A tonearm swings on this part; 6,000 a year. Heights are from the top of the trim plate, on which the arm's base stands, on the swing axis.

It turns in two 688 bearings (8 mm bore, inner rings 10.6 mm outside, outer rings from 10.7 mm), which stand from 3.8 to 8.8 and from 18.5 to 23.5 mm. A wave washer, 0.8 mm high when loaded to 5 N, lies under the lower inner ring. Nothing else may load the bearings.

On top sits the arm's housing: floor 5.5 mm thick, underside at 27 mm, 8.00 mm bore, and a 1.5 mm pin hole 5.5 mm from the axis. Below hang an M6 washer 1.6 mm thick, a 1 mm lever from 0.4 to 1.4 mm with a 6.1 mm hole flattened 2.55 mm from its centre, and a thin M6 x 0.75 nut. Seen from above, the pin lies 80 degrees anticlockwise from the lever's direction; the flat lies opposite the lever.

Signal wires, a 1.2 mm bundle, run down the axis. A knock gives 26 N sideways at 45 mm height.

Only the wave washer may load the bearings, so the nut must tighten on the pillar itself. A shoulder at 3 mm does that: nut, lever and M6 washer clamp against it, and the wave washer works between that washer and the lower inner ring.

The pillar is turned from 303 stainless bar. Both bearing seats, 7.98 mm, and the thread are cut in one chucking so that they run true. Above the upper bearing a 10.4 mm collar touches only the inner ring. From 0.6 mm higher it widens to 14 mm to carry the housing. An 8.04 mm spigot presses into the 8.00 mm bore, and a 1.5 mm hole through the wide collar takes the pin.

The wire bore is 4.5 mm, and 3 mm below 10 mm height, where the thread needs the wall. A flat 2.5 mm from the axis keys the lever. Under the knock, 26 N x 21.5 mm gives about 12 MPa at the upper bearing.

The model, in FreeCAD:

```python
"""Pillar."""

import FreeCAD as App
import Part
from FreeCAD import Vector
from math import cos, radians, sin


def polar(r, angle):
    return r * cos(radians(angle)), r * sin(radians(angle))


DECK = 23.5
PILLAR_D = 8
PILLAR_END = -5
PILLAR_SHOULDER = 3
PILLAR_STEP = 10
PILLAR_FLAT = 2.5
KEY_R = 5.5
KEY_D = 1.5
SKATE_ANGLE = 10
HOUSE_Z = 27
WINDOW_Z = 5.5


def spin(*points):
    """Revolves a profile of (diameter, z) points."""
    section = [Vector(d / 2, 0, z) for d, z in points]
    face = Part.Face(Part.makePolygon(section + section[:1]))
    return face.revolve(Vector(0, 0, 0), Vector(0, 0, 1), 360)


top, d, seat, step = HOUSE_Z + WINDOW_Z, PILLAR_D, PILLAR_D - 0.02, PILLAR_SHOULDER
pillar = spin(
    (3, PILLAR_END), (5, PILLAR_END), (6, PILLAR_END + 0.5), (6, step - 1.6), (5, step - 1.6), (5, step), (d - 0.4, step), (seat, step + 0.4), (seat, DECK),
    (10.4, DECK), (10.4, DECK + 0.6), (14, DECK + 0.6), (14, HOUSE_Z), (d + 0.04, HOUSE_Z), (d + 0.04, top - 0.5), (d - 0.5, top), (4.5, top), (4.5, PILLAR_STEP), (3, PILLAR_STEP))

# keys the anti-skate lever
flat = Part.makeBox(2, d, step - 1 - PILLAR_END, Vector(-PILLAR_FLAT - 2, -d / 2, PILLAR_END))
key = Part.makeCylinder(KEY_D / 2, HOUSE_Z - DECK, Vector(*polar(KEY_R, 90 - SKATE_ANGLE), DECK))

result = pillar.cut(flat).cut(key)
Part.show(result)
```
